This part fixes the right-hand gearmotor of a small indoor robot to its 1.6 mm circuit-board deck. Take as datum the point on the deck below the axle, in the gearbox's outer face. The axle is 11.2 mm up. The gearbox has two 2.8 mm through holes 20.6 mm ahead, 8.75 mm above and below axle height, and a boss 4.4 mm across and 2.2 mm high, 11.25 mm ahead at axle height. Near the deck it ends 11.2 mm behind the axle.

A wheel hub 8.6 mm across turns on the axle from 1.2 mm outside the face, and the tyre begins at 5.6 mm. The deck offers two slots, 5.25 x 1.75 mm, centred 0.75 mm outside the face, 14 mm ahead and 5 mm behind; and two 3.2 mm holes 6.4 mm inside it, 18 and 27.5 mm behind. The wheel pushes up with 22 N, 19.6 mm outside the face. A tie holds the motor's front end down. Yearly need: 3,000.

The gearbox can only be bolted sideways and the deck only from below, so the plate needs two faces at right angles. I laser-cut 1.5 mm steel and bend one foot.

The web stands in the 5.6 mm between gearbox and tyre. Two tapped M2.5 holes take bolts through the gearbox. A 4.8 mm hole locates its boss, and a 10.5 mm hole clears the hub, which dips 0.3 mm into the sheet. Two 5 mm tabs with chamfered ends drop into the deck's slots and fix the position.

The foot turns inward behind the gearbox, where there is free deck, and has two M3 threads for screws from below. A relief slot beside the bend keeps the web from tearing. If the foot took the wheel's load alone, 22 N × 26 mm across the 12.5 mm of steel left at the screw holes would give about 120 MPa, still below the 140 MPa at which this steel may start to yield. From 8 mm ahead of the axle the web slopes down to 7 mm at its rear end, as nothing there needs it higher.

CAD program (FreeCAD, mm):

```python
"""Right motor plate."""

import FreeCAD as App
import Part
from FreeCAD import Vector

M3 = 3.0
M25 = 2.5
SIDES = (-1, 1)
BOX_H = 22.4
MOUNT_HOLE = (8.75, -20.6)
AXLE_Z = BOX_H / 2
MODULE = 0.5
PINION_TEETH = 15
WHEEL_TEETH = 30
GEAR_PIN_Y = -MODULE * (PINION_TEETH + WHEEL_TEETH) / 2
SHEET_T = 1.5
BEND_R = 1
BEND_OUTSIDE = BEND_R + SHEET_T
PLATE_FRONT = -24.5
PLATE_KNEE = -8
PLATE_REAR = 32
PLATE_HEEL_H = 7
PLATE_R = 2
PLATE_TABS_Y, PLATE_TAB_L, PLATE_TAB_H, PLATE_LEAD_IN = (-14, 5), 5, 2.5, 0.6
PLATE_HUB_HOLE = 10.5
PLATE_BOSS_HOLE = 4.8
FOOT_FRONT, FOOT_W, FOOT_SCREW_IN, FOOT_SCREWS_Y = 13.5, 11, 6.4, (18, 27.5)  # width and screws from the web's inner face
PLATE_BOLTS = [(MOUNT_HOLE[1], AXLE_Z + side * MOUNT_HOLE[0]) for side in SIDES]


def hole(x, y, diameter):
    """A cutter through the sheet."""
    return Part.makeCylinder(diameter / 2, SHEET_T + 2, Vector(x, y, -1))


def plate_web():
    """x is the deck's y, and y the height above the deck; the bend of the foot starts behind a relief."""
    relief = FOOT_FRONT - SHEET_T
    relief_top = BEND_OUTSIDE + SHEET_T / 2
    corners = [(PLATE_REAR, PLATE_HEEL_H), (PLATE_KNEE, BOX_H), (PLATE_FRONT, BOX_H), (PLATE_FRONT, 0)]
    points = [(FOOT_FRONT, relief_top), (FOOT_FRONT, BEND_OUTSIDE), (PLATE_REAR, BEND_OUTSIDE)] + corners
    for y in PLATE_TABS_Y:
        start, end = y - PLATE_TAB_L / 2, y + PLATE_TAB_L / 2
        points += [
            (start, 0),
            (start, PLATE_LEAD_IN - PLATE_TAB_H),
            (start + PLATE_LEAD_IN, -PLATE_TAB_H),
            (end - PLATE_LEAD_IN, -PLATE_TAB_H),
            (end, PLATE_LEAD_IN - PLATE_TAB_H),
            (end, 0),
        ]
    points += [(relief, 0), (relief, relief_top)]
    outline = Part.makePolygon([Vector(x, y, 0) for x, y in points])
    relief_end = Part.Arc(
        Vector(relief, relief_top, 0),
        Vector(relief + SHEET_T / 2, relief_top + SHEET_T / 2, 0),
        Vector(FOOT_FRONT, relief_top, 0),
    )
    web = Part.Face(Part.Wire(outline.Edges + [relief_end.toShape()])).extrude(Vector(0, 0, SHEET_T))
    centres = [Vector(x, y, SHEET_T / 2) for x, y in corners]
    web = web.makeFillet(PLATE_R, [e for e in web.Edges if any((e.CenterOfMass - c).Length < 1e-3 for c in centres)])
    return web.cut([hole(GEAR_PIN_Y, AXLE_Z, PLATE_BOSS_HOLE), hole(0, AXLE_Z, PLATE_HUB_HOLE)])


def plate_foot(width):
    """x is the deck's y; the foot reaches from y = 0 to -width."""
    foot = Part.makeBox(PLATE_REAR - FOOT_FRONT, width, SHEET_T, Vector(FOOT_FRONT, -width, 0))
    corners = [
        e for e in foot.Edges
        if e.CenterOfMass.y < -width + 1e-3 and abs(e.CenterOfMass.z - SHEET_T / 2) < 1e-3
        and e.BoundBox.ZLength > SHEET_T / 2
    ]
    return foot.makeFillet(PLATE_R, corners)


bend = Part.makePlane(SHEET_T, PLATE_REAR - FOOT_FRONT, Vector(0, FOOT_FRONT, BEND_OUTSIDE))
bend = bend.revolve(Vector(-BEND_R, 0, BEND_OUTSIDE), Vector(0, 1, 0), 90)

web = plate_web().cut([hole(y, z, M25) for y, z in PLATE_BOLTS])
web.Placement = App.Placement(Vector(0, 0, 0), App.Rotation(Vector(1, 1, 1), 120))

foot = plate_foot(FOOT_W - BEND_R).cut([hole(y, BEND_R - FOOT_SCREW_IN, M3) for y in FOOT_SCREWS_Y])
foot.Placement = App.Placement(Vector(-BEND_R, 0, SHEET_T), App.Rotation(Vector(1, 1, 0), 180))

result = web.fuse([bend, foot]).removeSplitter()
Part.show(result)
```
